- Turning output of a hollow joint drive in a walking robot's hips and waist. Datum: the face that carries the driven link, z = 0, with the drive toward +z.
- Link: bore 42, right through its 10 mm thickness; eight M5 screws on a 60 mm circle; a 6 mm key pin on that circle, midway between two screws.
- Crossed roller bearing, bore 80, from z = 6 to 14. Its lock ring has an M79 × 0.75 thread, 3.5 mm long.
- A lip seal runs on 84 mm diameter, from z = 2 to 5.5.
- The gear's output cup, 65 mm across, seats at z = 8.5. On a 30 mm circle it has three 6 mm dowels, 5.7 mm deep in the hub, and M5 screws 40° and 80° past each dowel.
- A cable tube, 17 mm outside and 13 inside, is pressed in and stops at z = 1. Loose wires twist in it.
- Peak torque 185 N m, both ways.
- 500 a year.

Bearing, seal, gear and tube must all run true to one axis, so this is a turned part. Bearing seat, thread and bore are cut in one chucking, and the holes are milled afterwards.

The dowels set the material. Each carries 185/(3 × 0.015) = 4.1 kN, which presses on 6 × 5.7 mm with about 120 MPa. 7075-T6 bears that at a third of steel's weight. Anodising gives the seal a surface to run on.

The gear cup sits in a 66 mm recess, half a millimetre clear all round. That leaves a 7 mm wall under the bearing, whose seat is 80.015 mm for a light press fit. The floor is 8.5 mm thick, and 11.5 where the 3 mm pilot stands out below the dowels.

The tube's bore ends in a shoulder that stops the tube. Beyond it the mouth flares from 13 to 20 mm, so the twisting wires don't rub on an edge.

The part in CadQuery (millimetres):

```python
"""Medium output hub."""

import cadquery as cq

EDGE = 0.4  # lead-in chamfer on turned edges
SLIP = 0.06

PILOT_HIGH = 3
NUT_WIDE = 3.5
RELIEF = 1.5
RACE_PRESS = 0.015
TUBE_FOOT = 1
BOLTS = 8

pilot, out_circle, out_m = 42, 60, 5
roller, bearing_z = (80, 96, 8), 6
cup, flange = 63.5, 8.5
boss_circle, boss_m = 30, 5
tube, way = 17, 13
dowel = boss_m + 1  # they carry the peak torque
key = out_circle / 2  # a pin on the bolt circle clocks the link, so that its zero survives a repair


def turned(*corners, edge=EDGE):
    """Revolves corners (diameter, z), given anticlockwise, about z, and chamfers the outer ones."""
    ring, points = [cq.Vector(d / 2, z) for d, z in corners], []
    for before, here, after in zip(ring[-1:] + ring, ring, ring[1:] + ring[:1]):
        a, b = before - here, after - here
        size = min(edge, 0.4 * a.Length, 0.4 * b.Length)
        outer = b.cross(a).z > 0.9 * a.Length * b.Length
        points += [here + a.normalized() * size, here + b.normalized() * size] if outer else [here]
    return cq.Workplane("XZ").polyline(points).close().revolve(360, (0, 0, 0), (0, 1, 0))


bore, seat, low = roller[0], roller[0] + RACE_PRESS, bearing_z + roller[2]
top = low + NUT_WIDE

hub = turned(
    (way + 7, -PILOT_HIGH), (pilot - SLIP / 2, -PILOT_HIGH), (pilot - SLIP / 2, 0), (bore + 4, 0), (bore + 4, bearing_z),
    (seat, bearing_z), (seat, low - RELIEF),
    (bore - 2, low - RELIEF), (bore - 2, low), (bore - 1, low), (bore - 1, top), (cup + 2.5, top),
    (cup + 2.5, flange), (tube, flange), (tube, TUBE_FOOT), (way, TUBE_FOOT), (way, TUBE_FOOT - 0.6),
)

below = cq.Workplane("XY", origin=(0, 0, -PILOT_HIGH - 5))
through = top + PILOT_HIGH + 10

out_holes = below.polarArray(out_circle / 2, 180 / BOLTS, 360, BOLTS).circle(out_m / 2).extrude(through)
boss_holes = (  # in pairs, between the dowels
    below.polarArray(boss_circle / 2, 40, 360, 3).circle(boss_m / 2).extrude(through)
    .polarArray(boss_circle / 2, 80, 360, 3).circle(boss_m / 2).extrude(through)
)
dowel_holes = below.polarArray(boss_circle / 2, 0, 360, 3).circle(dowel / 2).extrude(through)
key_hole = below.center(key, 0).circle(dowel / 2).extrude(through)

result = hub.cut(out_holes).cut(boss_holes).cut(dowel_holes).cut(key_hole)
```
